- Job: stiffen the free edge of a sheet cover over a conveyor chain, and close the gap between cover and chain.
- Datum: the cover's free edge, measured inward under the cover, and its underside, measured down.
- The cover is 1.5 mm sheet. Its edge is folded down 15 mm, with an inside radius of 1.5 mm, so the lip's inner face is at 1.5 mm. The lip is 655 mm long.
- At the loading end an end cap begins 10 mm beyond the lip and fills the space under the cover.
- The cover is 747 mm long and 218 mm wide, and is screwed down on a sill under its outer 36 mm. On the loading table it also lies on the end cap and, at mid-length, on a rib that reaches to 57 mm from the free edge. Nothing bears its other end, by the hood, where the lip stops 46 mm short.
- The chain's nearer row of link plates runs from 22 to 28 mm inward, with its top 12.8 mm down. It moves at up to 3 m/min and must not be touched.
- People lean on the cover and set crates on it.
- Warm, wet, alkaline air; hosed daily.
- Number: 160 a year.

Left alone, the cover has a 12.8 mm gap above the moving link plates, and its edge is only thin sheet.

A flat bar of 25 × 10 mm does both jobs, but needs a rest on the frame at the hood end (see below). Lying flat against the underside, it leaves 12.8 − 10 = 2.8 mm above the chain, still a running clearance. Set 3 mm in from the free edge, it clears the fold's inside radius and reaches to 28 mm, right across the nearer row of plates.

For the same width, a 10 mm bar is (10 / 1.5)³, or about 300 times, as stiff as flat sheet. The edge has its lip already, though: the bar raises its second moment of area from about 1400 to 3900 mm⁴, so it becomes nearly three times as stiff along its length.

That isn't enough to lean on at the hood end of the loading table's covers. Without a rest there, the bar hangs on the 182 − 28 = 154 mm of sheet between it and the sill. Even if the whole 747 mm of sheet shares the load, its stiffness is only 3 × 200 000 × (747 × 1.5³ / 12) / 154³ = 35 N/mm, so about 100 N presses the bar into the chain, and a leaning person brings several times that. So a rest at that end of each of these covers is asked of the frame's designer: a 30 × 10 mm flat, 170 mm long, under the sheet, 5 mm beyond the bar, reaching to the free edge. The sill is only 1.5 mm sheet and would twist under it, so the flat must be welded on a further rib, like the one at mid-length but 10 mm lower at the top. It then overhangs the rib by 57 mm, and 500 N at its tip bends it by only 500 × 57³ / (3 × 200 000 × 30 × 10³ / 12) = 0.06 mm, which leaves 2.7 mm above the chain. On the pump side the door switches' leads cross there, and must be led through the rib's window. The frame doesn't have this flat or its rib yet, and until it does, the edge there can't be leaned on safely.

The bar is 655 mm long, like the lip, and so stops 10 mm short of the end cap and 5 mm short of the flat. It is stainless 304, sawn from stock and TIG-welded to the cover. No other machining is needed.

The part in build123d (millimetres):

```python
"""Cover bar. Stiffens the cover's free edge, and shuts the gap over the chain's side plates.

Drawn standing on end: its length runs up z from 0, its width lies along x and its thickness along y, both about the origin.
In place, that middle line is 15.5 in from the cover's free edge and 5 below its underside.
"""

from build123d import *

COVER_LIP_END = 46
COVER_L = 747
COVER_BAR_W, COVER_BAR_T = 25, 10


def level(z=0):
    return Plane.XY.offset(z)


def boss(plane, d, length, at=((0, 0),), bore=0, mode=Mode.ADD):
    with BuildSketch(plane) as s:
        with Locations(*at):
            Circle(d / 2)
            if bore:
                Circle(bore / 2, mode=Mode.SUBTRACT)
    extrude(s.sketch, amount=length, dir=plane.z_dir, mode=mode)


def drill(plane, d, depth, at=((0, 0),)):
    boss(plane, d, depth, at, mode=Mode.SUBTRACT)


def pad(plane, w, h, length, r=0, at=((0, 0),), wall=0, mode=Mode.ADD):
    with BuildSketch(plane) as s:
        with Locations(*at):
            RectangleRounded(w, h, r) if r else Rectangle(w, h)
            if wall:
                Rectangle(w - 2 * wall, h - 2 * wall, mode=Mode.SUBTRACT)
    extrude(s.sketch, amount=length, dir=plane.z_dir, mode=mode)


w = COVER_BAR_W
h = COVER_BAR_T
t = COVER_L - 2 * COVER_LIP_END
holes = ()
r = 0

with BuildPart() as p:
    pad(level(), w, h, t, r)
    for d, at in holes:
        drill(level(), d, t, at)

result = p.part
```
